A white round sleeve hides the steelwork of a pedestal in a museum table, seen from all sides at 15 to 30 °C. It hangs from the underside of a metal cap, 190 mm above the floor of a well that may hold spilt drink, and must not touch that floor; the cap's own rim has an inside radius of 202 mm. Inside, a plate edge reaches radius 166 mm just under the cap, and a 30 mm high ring of 164 mm radius stands on the floor. The sleeve carries nothing but itself, and 20 are made a year.

As a cover that only has to look clean, the sleeve can be white acrylic, coloured right through, so it needs no paint and hides scratches.

I cut a flat strip by laser, bend it hot over a round form and solvent-weld the seam. One simple form is enough for 20 a year.

The inside radius is 170 mm: almost 4 mm clear of the plate edge and 6 mm clear of the ring. A 5 mm wall makes the outside 175 mm, which leaves 27 mm to the cap's rim, so the bonded joint lies in shadow.

The height is 187 mm, which leaves 3 mm over the well's floor. The edge then stays off the metal, and growth with warmth, about 0.2 mm over 15 °C, has room. There are no screw holes to crack from; the top edge is bonded with an elastic adhesive.

The part in CadQuery (millimetres):

```python
"""Pedestal neck."""

import cadquery as cq

TABLE_Z = 780
WELL_DEPTH = 60
WELL_GAP = 3
CAP_Z = 912
CAP_T = 2
NECK_R = 175
NECK_T = 5

NECK_H = CAP_Z - CAP_T - (TABLE_Z - WELL_DEPTH) - WELL_GAP

result = cq.Workplane("XY").circle(NECK_R).circle(NECK_R - NECK_T).extrude(-NECK_H)
```
